In the rear cover of a cleaning robot a wide window faces the docking station. This part fills it with a recess that has a flat back and is easy to wipe.

- It seats on a flat steel plate, 3 mm thick and 244 mm wide, centred behind the window. Datum: a point on the plate's rear face, on the centre line.
- Two M4 nuts in the plate, 22 mm above and 26 mm below the datum. Two 4.6 mm locating holes, 90 mm to each side.
- Window: 353 mm wide and 106 mm high, centred on the datum.
- The cover's outside is nearly a cylinder of 285 mm radius, whose upright axis lies 222 mm ahead of the plate.
- Splash must run out, not stand in the recess.
- It takes knocks from trolleys and the dock.
- 1,500 are needed each year.

Because the cover is round and the plate flat, the part is about 64 mm deep in the middle and only some 4 mm at its ends. Such a shape wants injection moulding, with a parting line that follows the curved rim. Polycarbonate takes the knocks, and a polished tool gives a face that wipes clean.

The flat back is 350 mm wide and 86 mm high, with a 3 mm wall. It reaches 53 mm past the plate on either side; there the walls above and below it, 37 mm deep at the plate's edge and shallower toward the ends, stiffen it. The sides open outward by 1.5° so the part leaves the tool. At the rim the upper edge still has about 1.3 mm to the window. The rim stands 1 mm proud of the cover.

Where the sill meets the back, a 45° slope replaces the corner, and the sill itself falls outward with the draft, so water runs out.

Two 4 mm pegs enter the locating holes with 0.3 mm of play all round, and two screws in the middle hold the panel.

The model, in FreeCAD:

```python
"""Rear panel.

The origin is on the floor, on the cover's upright axis; +y points forward and z up. The brief's datum is at (0, -222, 336).
"""

import math

import FreeCAD as App
import Part
from FreeCAD import Vector

SHEET = 3.04
WALL = 3
DRAFT = 1.5
BAND_Z0 = 145
APRON_R0, APRON_Z0, APRON_R1, APRON_Z1 = 286, 195, 284, 569
SPLIT_Z = 695
DOCK_Y = -222  # rear face of the plate that carries the panel
PANEL_W, PANEL_H, PANEL_Z, PANEL_R = 350, 100, 336, 16
INSIDE_R = 1.5
PANEL_PEGS = (-90, 90)


def apron(z):
    return APRON_R0 + (APRON_R1 - APRON_R0) * (z - APRON_Z0) / (APRON_Z1 - APRON_Z0)


def outline(width, height, radius, y):
    """An upright rounded rectangle round the panel's centre."""
    arcs = []
    for i, (sx, sz) in enumerate([(1, 1), (-1, 1), (-1, -1), (1, -1)]):
        centre = Vector(sx * (width / 2 - radius), y, PANEL_Z + sz * (height / 2 - radius))
        angles = [math.radians(90 * i + step) for step in (0, 45, 90)]
        arcs.append(Part.Arc(*[centre + Vector(radius * math.cos(a), 0, radius * math.sin(a)) for a in angles]))
    edges = []
    for arc, following in zip(arcs, arcs[1:] + arcs[:1]):
        edges.append(arc.toShape())
        edges.append(Part.LineSegment(arc.EndPoint, following.StartPoint).toShape())
    return Part.Wire(edges)


def border(faces):
    """The edges round a patch of faces."""
    edges = [edge for face in faces for edge in face.Edges]
    return [edge for edge in edges if sum(edge.isSame(other) for other in edges) == 1]


PANEL_HOLES = [(0, PANEL_Z + 22), (0, PANEL_Z - 26)]


def apron_form(inset=0):
    return Part.makeCone(apron(BAND_Z0) - inset, apron(SPLIT_Z) - inset, SPLIT_Z - BAND_Z0, Vector(0, 0, BAND_Z0))


def panel_form(inset=0):
    y, depth = DOCK_Y - inset, 80
    width, height, radius = PANEL_W - 2 * inset, PANEL_H - 2 * inset, PANEL_R - inset
    flare = depth * math.tan(math.radians(DRAFT))
    form = Part.makeLoft([
        outline(width, height, radius, y),
        outline(width + 2 * flare, height + 2 * flare, radius + flare, y - depth),
    ], True, True)
    sill, rise = PANEL_Z - PANEL_H / 2, 1.41 * inset  # the sill slopes, so that water runs out
    slope = Part.makePolygon([
        Vector(-PANEL_W, DOCK_Y + 1, sill + 15 + rise),
        Vector(-PANEL_W, DOCK_Y - 24 - rise, sill - 10),
        Vector(-PANEL_W, DOCK_Y + 1, sill - 10),
        Vector(-PANEL_W, DOCK_Y + 1, sill + 15 + rise),
    ])
    form = form.cut(Part.Face(slope).extrude(Vector(2 * PANEL_W, 0, 0)))
    front = max(form.Faces, key=lambda face: face.CenterOfMass.y)
    form = form.makeFillet(8 - inset, [min(front.Edges, key=lambda edge: edge.CenterOfMass.z)])
    # the front, the sloping sill and the round between them
    patch = [face for face in form.Faces if face.CenterOfMass.y > DOCK_Y - 20]
    return form.makeFillet(INSIDE_R + WALL - inset, border(patch))


def panel_pegs():
    return [Part.makeCone(2, 1.9, SHEET, Vector(x, DOCK_Y, PANEL_Z), Vector(0, 1, 0)) for x in PANEL_PEGS]


panel = panel_form().cut(panel_form(WALL))
panel = panel.common(apron_form(-1))
for x, z in PANEL_HOLES:
    panel = panel.cut(Part.makeCone(2.15, 2.35, 3 * WALL, Vector(x, DOCK_Y + WALL / 2, z), Vector(0, -1, 0)))
panel = panel.multiFuse(panel_pegs()).removeSplitter()

result = panel
Part.show(result)
```
